Design the wheel round which a rubber track turns at the front of a small crawler.

- The track's inner face must run 97.9 mm from the wheel's axis, level with the drive wheel. Two rows of guide lugs, 16 mm high, leave a gap of 25 mm for the rim.
- It turns on two sealed bearings, 15 × 35 × 11, whose outer faces are 44 mm apart. They must stay tight from 0 to 45 °C.
- The yoke that holds the axle leaves 49 mm between its arms.
- Three M5 screws behind the wheel, with heads of 9.5 mm, must be reached through it. They lie 54 mm from the axis, at 180°, 40° and −40°.
- Load: up to 2,150 N from the tension spring, plus side loads in turns.
- Mud, grit and disinfectant.
- 40 a year.

Acetal needs no coating, shrugs off mud and turns well, so at 40 a year I turn the wheel from both sides and then drill it. Bleach attacks acetal, so drift must be rinsed off.

The rim is 22 mm wide, which leaves about 1.5 mm to the lugs on each side. Towards the bearings the body widens in a cone to a 44 mm hub, with 10.6 mm of wall round each seat.

Acetal outgrows a steel ring by 0.09 mm at 45 °C. I bore the seats to 34.8 ± 0.03 mm, and a ring may be 0.01 mm under size, so some 0.07 mm of grip remains at the worst. A 29 mm bore between them leaves a shoulder for each bearing.

Eight holes of 36 mm on a 64 mm radius save weight and let mud through. At 45° spacing, one hole stands over each of the three screws with room for its head, and 13 mm of material stays between neighbouring holes.

The part in FreeCAD (millimetres):

```python
"""Idler."""

from math import cos, pi, radians, sin

import FreeCAD as App
import Part
from FreeCAD import Vector

WHEEL_BEARING = (15, 35, 11)
TRACK_PITCH = 40
TEETH = 16
CARCASS = 8
PITCH_R = TRACK_PITCH * TEETH / (2 * pi)
WHEEL_R = PITCH_R - CARCASS / 2
IDLER_RIM, IDLER_HUB, IDLER_HOLES, IDLER_HOLE_R, IDLER_HOLE = 22, 44, 8, 64, 36
WHEEL_SEAT = WHEEL_BEARING[1] - 0.2  # acetal outgrows the ring by 0.09 at 45 C, and 0.07 of grip stays at the worst


def turned(profile):
    """Revolves corners (radius, z) about z."""
    points = [Vector(r, 0, z) for r, z in profile]
    face = Part.Face(Part.makePolygon(points + points[:1]))
    return face.revolve(Vector(0, 0, 0), Vector(0, 0, 1), 360)


def wheel_bore(half):
    """Two bearing seats, from +z to -z; a 2 mm ring between each bearing and the yoke's arm keeps it on its shoulder."""
    seat, floor = WHEEL_SEAT / 2, half - WHEEL_BEARING[2]
    return [
        (seat + 0.5, half), (seat, half - 0.5), (seat, floor), (14.5, floor),
        (14.5, -floor), (seat, -floor), (seat, -half + 0.5), (seat + 0.5, -half),
    ]


rim, half = IDLER_RIM / 2, IDLER_HUB / 2
part = turned([
    (28, -half), (39, -rim),
    (WHEEL_R - 2, -rim), (WHEEL_R, -rim + 2),
    (WHEEL_R, rim - 2), (WHEEL_R - 2, rim),
    (39, rim), (28, half),
] + wheel_bore(half))

holes = []
for i in range(IDLER_HOLES):
    angle = radians(i * 360 / IDLER_HOLES)
    base = Vector(IDLER_HOLE_R * cos(angle), IDLER_HOLE_R * sin(angle), -rim - 1)
    holes.append(Part.makeCylinder(IDLER_HOLE / 2, IDLER_RIM + 2, base))

result = part.cut(holes)
Part.show(result)
```
